- Upright axle on which the wearer swings a prosthetic thumb by hand through 90 degrees. It also sets the friction that holds the thumb.
- Heights are from the top of the aluminium thumb base, which is 5 mm thick and threaded M5 x 0.5 right through.
- On the base lie a friction washer 0.8 mm thick and the thumb's swivel, 5.2 mm high, with a 7 mm reamed bore and faces of 14 mm diameter.
- On the swivel lie three disc springs in series, 14 x 7.2 x 0.8. Each is 1.1 mm high when free, and gives the wanted 720 N at 0.9 mm.
- The swivel's arm rises just outside the springs, so a tool can come only from above.
- A force of 35 N on the thumb pad tries to tip the swivel, with a lever of up to 113 mm from the middle of the base.
- The setting must not drift in use. 600 a year.

If the friction depended on how far someone turns a nut, it would drift. So this is a shoulder bolt, tightened hard on the base, and its length sets the springs: 0.8 + 5.2 + 3 x 0.9 = 8.7 mm from shoulder to head.

The 720 N also keep the swivel flat. It tips only at 720 x 7 mm = 5.0 N m, and the thumb brings 35 x 0.113 = 4.0 N m.

The shank is 6.96 mm in the 7 mm bore. Below it, a relief neck of 4.3 mm lets the shoulder seat fully. Tightening to 4 N m puts about 4 kN in the bolt, or 275 MPa in that neck, so I use 42CrMo4 tempered before cutting.

The head has a round collar 9.2 mm across and 1 mm thick, which covers the spring's bore, and above it a 7 mm hexagon for a socket from above. It is turned, the hexagon is milled, and nickel protects it.

CAD program (CadQuery, mm):

```python
"""Swing shaft, upright along z. The top of the thumb base, from which the brief gives heights, is at z = 39.5."""

import math
import cadquery as cq

LEAD_IN = 0.4
PLAY = 0.04  # clearance of running fits
BASE_FOOT = 34.5
BASE_TOP = 39.5
SWIVEL_TOP = 45.5
SWING_SHAFT_D = 7
SWING_THREAD_D = 5
SWING_SPRING, SWING_SPRINGS = (14, 7.2, 0.8, 0.9), 3  # outside, bore, thickness, height as fitted (1.1 when free); they stand in series

SHAFT_R, SHAFT_HEAD_Z, SHAFT_HEAD_R, SHAFT_COLLAR_H, SHAFT_HEAD_H, SHAFT_FLATS = (SWING_SHAFT_D - PLAY) / 2, SWIVEL_TOP + SWING_SPRINGS * SWING_SPRING[3], 4.6, 1, 3, 7
SHAFT_THREAD, SHAFT_NECK_R = (BASE_FOOT, BASE_TOP - 1), 2.15
SHAFT_OUTSIDE = [(SHAFT_NECK_R, BASE_FOOT), (SWING_THREAD_D / 2, BASE_FOOT + 0.35), (SWING_THREAD_D / 2, SHAFT_THREAD[1]), (SHAFT_NECK_R, SHAFT_THREAD[1]), (SHAFT_NECK_R, BASE_TOP), (SHAFT_R - 0.1, BASE_TOP), (SHAFT_R, BASE_TOP + LEAD_IN),
                 (SHAFT_R, SHAFT_HEAD_Z), (SHAFT_HEAD_R, SHAFT_HEAD_Z), (SHAFT_HEAD_R, SHAFT_HEAD_Z + SHAFT_HEAD_H - 0.6), (SHAFT_FLATS / 2 - 0.1, SHAFT_HEAD_Z + SHAFT_HEAD_H)]

shaft = (
    cq.Workplane("XZ")
    .polyline([(0, BASE_FOOT), *SHAFT_OUTSIDE, (0, SHAFT_HEAD_Z + SHAFT_HEAD_H)])
    .close()
    .revolve(360, (0, 0, 0), (0, 1, 0))
)

hexagon_r = SHAFT_FLATS / 2 / math.cos(math.pi / 6)
hexagon = [(hexagon_r * math.cos(i * math.pi / 3), hexagon_r * math.sin(i * math.pi / 3)) for i in range(6)]
around_hexagon = (
    cq.Workplane("XY")
    .workplane(offset=SHAFT_HEAD_Z + SHAFT_COLLAR_H)
    .circle(SHAFT_HEAD_R + 1)
    .polyline(hexagon)
    .close()
    .extrude(SHAFT_HEAD_H)
)

result = shaft.cut(around_hexagon)
```
